We need a soft cover for the steel handle of a squeeze tool. A hand closes on it with up to 250 N, many times a day, often with oil on the fingers, and it must not creep off.

Take the handle's root as the datum, x towards its free end. The steel is 6.2 x 12.2 mm there, with 1.5 mm corner radii, and tapers by 0.5° on every side over its 85 mm. Two raised rings begin at x 62 and x 74. Each is 0.5 mm high there, with a steep face towards the root, and slopes down to nothing 3 mm further on. The end of the steel must be covered.

When the tool is shut, the fixed grip lies 6.7 mm from the handle's centreline at x 0, measured across the 6.2 mm side, and further away towards the free end. Quantity: 2,000 a year.

TPE is soft enough for the palm and stretches over the rings. It must be an oil-resistant grade: common styrene-based ones swell in mineral oil, and the sleeve would loosen. The sleeve is moulded round a tapered core, which draws out of the open mouth. The handle's own 0.5° taper serves as the core's draft.

The bore follows the steel but is 0.2 mm smaller on every side, so the sleeve sits tight along its whole length. It has no grooves for the rings. They press into the plain wall and hold it, and the core stays smooth.

Outside it is 10.6 x 16 mm. The wall is then 2.4 mm on the flat sides and 2.1 mm on the narrow ones at the mouth, and grows a little towards the tip. Half of 10.6 mm leaves more than 1 mm to the fixed grip when the tool is shut, even with the sleeve stretched.

At 88 mm long it covers the steel's end with 3 mm. The long edges have a 3.5 mm radius for the fingers, and the tip is rounded by 5 mm.

CAD program (OpenSCAD, mm):

```openscad
// Sleeve.

$fn = 96;

SHANK_W = 6.2;
LEVER_HALF = 6.1;
SHANK_LENGTH = 85;
SHANK_TAPER = 0.5;
SHANK_ROUND = 1.5;
SLEEVE_GRIP = 0.2;
SLEEVE_W = 10.6;
SLEEVE_H = 16;
SLEEVE_LENGTH = 88;
SLEEVE_TIP = 5;
SLEEVE_ROUND = 3.5;
eps = 0.01;

// The lever's tapered end, along x.
module shank(under = 0) {
    r = SHANK_ROUND - under;
    slope = tan(SHANK_TAPER);
    rotate([90, 0, 90])
        hull()
            for (x = [-1, 1], y = [-1, 1])
                translate([
                    x * (SHANK_W / 2 - SHANK_ROUND),
                    y * (LEVER_HALF - SHANK_ROUND),
                    -eps
                ])
                    cylinder(
                        h = SHANK_LENGTH + eps,
                        r1 = r + eps * slope,
                        r2 = r - SHANK_LENGTH * slope
                    );
}

module section(width) {
    offset(r = SLEEVE_ROUND)
        square([width - 2 * SLEEVE_ROUND, SLEEVE_H - 2 * SLEEVE_ROUND], center = true);
}

// An upright post with rounded rims, for one corner of the tip.
module tip_post() {
    rotate_extrude()
        intersection() {
            section(2 * SLEEVE_TIP);
            translate([0, -SLEEVE_H])
                square([2 * SLEEVE_TIP, 2 * SLEEVE_H]);
        }
}

module sleeve() {
    difference() {
        hull() {
            rotate([90, 0, 90])
                linear_extrude(SLEEVE_LENGTH - SLEEVE_TIP)
                    section(SLEEVE_W);
            for (side = [-1, 1])
                translate([SLEEVE_LENGTH - SLEEVE_TIP, side * (SLEEVE_W / 2 - SLEEVE_TIP), 0])
                    tip_post();
        }
        shank(SLEEVE_GRIP);
    }
}

sleeve();
```
